- The wearing part of a pool robot's brush: scrubs tile, concrete or liner, and sweeps dirt along. Owners change it by hand.
- Datum: brush axis, face of the core's collar z = 0; mm.
- The core is 40 across at z 0, narrows by 0.6 degrees per side, and ends at z 64.2. The collar is 48 across.
- Four keys on the core, evenly spaced, are 3.4 wide and 1.4 high at the collar, and taper likewise.
- The floor passes 37.4 from the axis. The tunnel above has a radius of 40.4.
- 150 rpm, both ways; a jam must not tear it off.
- It should touch the floor along its whole length without lifting the robot.
- Sun, chlorine, grit. 120,000 a year.

Contact without lifting calls for fins that fold, so the sleeve is a soft TPE tube with ten lengthwise fins. They stand about 15 clear of the tube and are 2.3 thick at the collar end.

Mould draft thins and lowers them toward the far end. The reach is therefore set from the low end: relaxed, 38.3 at the collar and 37.6 at the tip, which is 0.9 and 0.2 past the floor. On the core the stretched tube carries the fins about 0.4 further out, to about 1.3 and 0.6 past the floor. Every part of the fin still touches, and 1.7 remain to the tunnel.

The bore is 39 on a 40 core. That 2.6 % stretch grips it, yet a hand can pull it off. Four slots take the keys, so torque does not depend on grip alone. Over the slots 1.7 of wall is left; elsewhere the relaxed tube is 3.7 thick.

At 63.5 long it stops 0.7 short of the core's end. All faces taper one way, and the mould parts at the wide end.

The model, in CadQuery:

```python
"""Brush sleeve. Soft fins on a tube that is stretched over the core, against its collar at z = 0."""

import math
import cadquery as cq

FINE = 0.6
TRACK_PITCH = 6.55
BELT_T = 3
TREAD_H = 3
DRIVE_TEETH = 58
DRIVE_R = DRIVE_TEETH * TRACK_PITCH / math.tau
DRIVE = (121.3, DRIVE_R + BELT_T / 2 + TREAD_H)
MODULE = 1.5
RING_TEETH, PINION_TEETH = 68, 16
MESH_DISTANCE = MODULE * (RING_TEETH - PINION_TEETH) / 2
BRUSH_ANGLE = -45  # round the drive wheel, from ahead upward
BRUSH_R = DRIVE[1] + MESH_DISTANCE * math.sin(math.radians(BRUSH_ANGLE))
CORE_D = 40
CORE_KEYS = 4
SLEEVE_L, SLEEVE_T, FINS, FIN_T = 63.5, 3.2, 10, 2.3
FIN_BITE = 0.9  # a relaxed fin reaches up to so far past the floor, and about 0.4 further on the core; it folds as it scrubs


def tan(degrees):
    return math.tan(math.radians(degrees))


def peg(d):
    """A round peg as long as the sleeve that is d across at z = 0 and narrows upward."""
    return (
        cq.Workplane("XZ")
        .polyline([(0, 0), (d / 2, 0), (d / 2 - SLEEVE_L * tan(FINE), SLEEVE_L), (0, SLEEVE_L)])
        .close()
        .revolve(360, (0, 0, 0), (0, 1, 0))
    )


def ribs(count, r0, r1, width):
    """Drafted ribs round z, from radius r0 to r1, that narrow upward."""
    return (
        cq.Workplane("XY")
        .polarArray((r0 + r1) / 2, 0, 360, count)
        .rect(r1 - r0, width)
        .extrude(SLEEVE_L, taper=FINE)
    )


result = (
    peg(CORE_D + 2 * SLEEVE_T)
    .union(ribs(FINS, CORE_D / 2, BRUSH_R + FIN_BITE, FIN_T))
    .cut(peg(CORE_D - 1))
    .cut(ribs(CORE_KEYS, CORE_D / 2 - 3, CORE_D / 2 + 1.5, 3.6))
)
```
